The centre leg of a 25 µH, 100 kHz choke is interrupted, and two equal pieces are to divide its magnetic gap into three. Design that piece.

- The leg's two ends are 12.5 mm in diameter, and their faces are 15.6 mm apart.
- Three non-magnetic spacers, each 1.2 mm thick, lie at the two ends and between the pieces. They alone should form the gap.
- The stack is pushed into a bobbin bore of 13 mm.
- The winding begins 7.7 mm from the axis, and stray field from the gaps should stay out of it.
- Peak flux density in the leg: 0.14 T.
- Each module has two chokes, so 40,000 pieces a year are needed.

Each piece has to act as a length of the core's leg, so it is a plain disc of manganese-zinc ferrite, which loses little at 100 kHz. At 12.5 mm it matches the leg's diameter, keeps the flux at 0.14 T and has 0.25 mm a side in the bore.

The thickness follows from the stack: (15.6 - 3 x 1.2) / 2 = 6 mm.

Stray field bulges out of a gap roughly as far as the gap is long. The winding begins 7.7 - 6.25 = 1.45 mm outside the leg. A gap of 1.2 mm keeps most of its field short of that, while a single gap of 3.6 mm would reach well into the copper and heat it.

The disc is pressed and fired, then ground on both faces, because its thickness sets what is left for the gap: 0.1 mm of error is 3% of the 3.6 mm.

The part in OpenSCAD (millimetres):

```openscad
// Gap disc.

$fn = 96;

GAP_DISC = 6;
leg = 12.5;

d = leg;
high = GAP_DISC;

cylinder(d = d, h = high);
```
